- Front wall of a sliding freezer drawer; it closes the first pocket and takes the hand's pull.
- Datum: its outer face; top of the tray's floor; mid-plane.
- Tray: sides 131 mm apart outside, 13 mm high, starting at 2 mm. At 21 mm their rims thicken outward. A floor opening starts at 16.5 mm.
- Frame: side guides 135.6 mm apart; shelf above at 45.9 mm.
- Drawer stops hang from above, from 1.5 mm behind the datum, down to 42.4 mm.
- On the outer face: a card holder 72 mm wide, from 6.5 to 42.5 mm high, and two handle lugs, 11 x 30 mm, centred 24 mm up and 44.5 mm from the mid-plane.
- Load: 50 N outward at each lug, when the drawer is frozen in.
- -80 °C in use, 121 °C in the autoclave, wet cleaning.
- 5,000 a year.

The pull sets the thickness. Between the lugs and the side tabs, 50 N acts on a lever of 21.5 mm, so a 1 mm wall sees 50 x 21.5 / (36.5 x 1² / 6) = 177 MPa. At 0.5 mm it would be four times that, and 304 would yield.

The wall is 44 mm high, which covers the card holder and leaves 1.9 mm under the shelf above. Two tabs, 20 mm long, lap the outside of the tray's sides with room for two spot welds each, and end before the thick rims. They stand from 3.5 to 40 mm: clear of the foot's bend below and of the stops above. Over the tabs it is 133 mm wide, 1.3 mm clear on each side.

A 15 mm foot is welded to the floor and ends ahead of the opening.

Laser cutting and three brake bends make it from one blank, which is then tumbled.

The model, in FreeCAD:

```python
"""End wall. A drawer's front, its outer face on x = 0."""

import FreeCAD as App
import Part
from FreeCAD import Vector

THIN = 0.5  # shelves, guides, drawers, dividers and label holders
END_T = 1  # the wall at a drawer's front end, which takes the handle's pull
CORNER_R = 1.5  # corners of blanks that a hand can meet
POCKET_W = 130
DRAWER_W = POCKET_W + 2 * THIN
WALL_W = POCKET_W - 1.4  # cross walls clear the floor's bends
END_H, END_FOOT = 44, 15  # the end wall stands on the floor
TAB_L, TAB_Z, TAB_H = 20, 3.5, 36.5  # its tabs lap the outside of the sides by two spot welds


def channel(width, length, height, t):
    """A U with its web on x = 0 and its legs out to x = length, from z = 0 to height."""
    outer = Part.makeBox(length, width, height, Vector(0, -width / 2, 0))
    bends = [e for e in outer.Edges if e.CenterOfMass.x < t / 2 and e.BoundBox.YLength < t / 2]
    outer = outer.makeFillet(2 * t, bends)
    inner = Part.makeBox(length, width - 2 * t, height, Vector(t, t - width / 2, 0))
    bends = [e for e in inner.Edges if e.CenterOfMass.x < 1.5 * t and e.BoundBox.YLength < t / 2]
    inner = inner.makeFillet(t, bends)
    return outer.cut(inner)


def angle(foot, width, height, t):
    """An L that stands on z = 0, its wall from x = 0 to t and its foot out to x = foot."""
    outer = Part.makeBox(foot, width, height, Vector(0, -width / 2, 0))
    bend = [e for e in outer.Edges if e.CenterOfMass.x < t / 2 and e.CenterOfMass.z < t / 2]
    outer = outer.makeFillet(2 * t, bend)
    inner = Part.makeBox(foot, width, height, Vector(t, -width / 2, t))
    bend = [e for e in inner.Edges if e.CenterOfMass.x < 1.5 * t and e.CenterOfMass.z < 1.5 * t]
    inner = inner.makeFillet(t, bend)
    return outer.cut(inner)


wall = angle(END_FOOT, WALL_W, END_H, END_T)
corners = [e for e in wall.Edges if e.CenterOfMass.z > END_H - 0.1 and e.BoundBox.YLength < 0.1]
wall = wall.makeFillet(CORNER_R, corners)

# Tabs
tabs = channel(DRAWER_W + 2 * END_T, TAB_L, TAB_H, END_T)
tabs.translate(Vector(0, 0, TAB_Z))
wall = wall.fuse(tabs).removeSplitter()
corners = [e for e in wall.Edges if e.CenterOfMass.x > TAB_L - 0.1 and e.BoundBox.ZLength < 0.1]
wall = wall.makeFillet(CORNER_R, corners)

result = wall
Part.show(result)
```
